Design the metal body of a vehicle wheel. An elastic tread, 145 mm wide, 290 mm inside and 350 mm outside, is bonded round it. The wheel bolts to a shaft flange 150 mm across, with ten M12 threads on a 124 mm circle and a spigot of 89.9 mm that stands out 33 mm. From the flange's face, outward positive, the tread runs from −101 to +44 mm. A bearing housing fills the space behind the flange: 140 mm across up to −23 mm, and 184 mm across from −80 mm inward, screw heads included. The wheel carries 16.9 kN at the tread's middle, up to 19 kN at its inner edge on a stepped floor, and 634 N·m at starts, and scrubs sideways when the vehicle turns on the spot. Workshops must be able to remove it after years on a wet floor. Quantity: 300 a year.

The bearing housing has to sit inside the wheel, so the core is a dish: a rim 145 mm wide with its web near the outer side. That shape suits a sand casting. I choose ductile iron because the wheel takes knocks from floor joints.

At worst the load acts at the tread's inner edge, about 100 mm behind the flange face, and bends the web with 19 kN × 100 mm = 1.9 kN·m. Scrubbing can add to this: at an assumed grip of 0.5 the floor pushes sideways with 9.5 kN, 175 mm below the axle, which is another 1.7 kN·m and makes 3.6 kN·m in all. The web is 25 mm thick at the boss, where the screws clamp, and 17 mm beyond it, with 8 mm bevels into the rim. Carried as shear round the boss's 172 mm edge, 3.6 kN·m peaks at 155 N/mm; over the 45 mm to the rim that is nominally 145 MPa in the 17 mm web, and ductile iron of grade 400-15 yields at 250 MPa. That covers single knocks only, since the stress reverses at every revolution of the wheel. On a flat floor, 16.9 kN at 28.5 mm and scrubbing with 8.45 kN at 175 mm make 2.0 kN·m, or about 80 MPa; notched bars of this iron endure about 120 MPa, and a cast skin takes some of that. The worst case lies above it, so a rolling test of cast wheels, with 19 kN at the inner edge and the side force, must still show that the web lasts. The rim is 10 mm thick at its edges and grows toward the web with 2° of draft, so the pattern draws. Its 270 mm mouth clears the 184 mm housing.

Rim, boss faces and the 90 mm bore are turned. Two M10 threads between the screw holes let a fitter press the wheel off a rusted spigot.

The model, in CadQuery:

```python
"""Wheel core. Z points outward along the axle from the rim's inner edge; the shaft flange's face is at Z = 101."""

import math
import cadquery as cq

CLEARANCE = {3: 3.4, 4: 4.5, 5: 5.5, 6: 6.6, 8: 9, 10: 11, 12: 13.5}
LEAD_IN = 1
WHEEL_W = 145
WHEEL_X = 234
CORE_D, RIM_BORE, RIM_DRAFT = 290, 270, 2
WEB_X, WEB_T, WEB_BOSS, WEB_RELIEF, WEB_FILLET = 335, 25, 164, 4, 8
WHEEL_SPIGOT, WHEEL_CIRCLE = 90, 124


def chamfered(corners):
    """A half section, (radius, z) from corners (diameter, z) or (diameter, z, chamfer)."""
    plain, points = [cq.Vector(c[0] / 2, c[1]) for c in corners], []
    for k, corner in enumerate(corners):
        if len(corner) == 3:
            points += [plain[k] + (other - plain[k]).normalized() * corner[2] for other in (plain[k - 1], plain[(k + 1) % len(plain)])]
        else:
            points.append(plain[k])
    return [(p.x, p.y) for p in points]


WEB_Z = WEB_X - WHEEL_X


def core_section():
    """The dished core."""
    lean, inner, outer = 2 * math.tan(math.radians(RIM_DRAFT)), WEB_Z + WEB_RELIEF, WEB_Z + WEB_T - WEB_RELIEF
    rim_out, rim_in = RIM_BORE - lean * (WHEEL_W - outer), RIM_BORE - lean * inner
    return [(WHEEL_SPIGOT, WEB_Z, LEAD_IN), (WEB_BOSS, WEB_Z), (WEB_BOSS + 2 * WEB_RELIEF, inner), (rim_in, inner, WEB_FILLET), (RIM_BORE, 0),
            (CORE_D, 0), (CORE_D, WHEEL_W), (RIM_BORE, WHEEL_W), (rim_out, outer, WEB_FILLET),
            (WEB_BOSS + 2 * WEB_RELIEF, outer), (WEB_BOSS, WEB_Z + WEB_T), (WHEEL_SPIGOT, WEB_Z + WEB_T)]


def make_wheel_core():
    web_face = cq.Workplane("XY", origin=(0, 0, WEB_Z + WEB_T))
    wheel_holes = web_face.polarArray(WHEEL_CIRCLE / 2, 0, 360, 10).circle(CLEARANCE[12] / 2).extrude(-WEB_T)
    jacking_holes = web_face.polarArray(WHEEL_CIRCLE / 2, 18, 360, 2).circle(10 / 2).extrude(-WEB_T)
    return (
        cq.Workplane("XZ")
        .polyline(chamfered(core_section()))
        .close()
        .revolve(360, (0, 0), (0, 1))
        .cut(wheel_holes)
        .cut(jacking_holes)
    )


result = make_wheel_core()
```
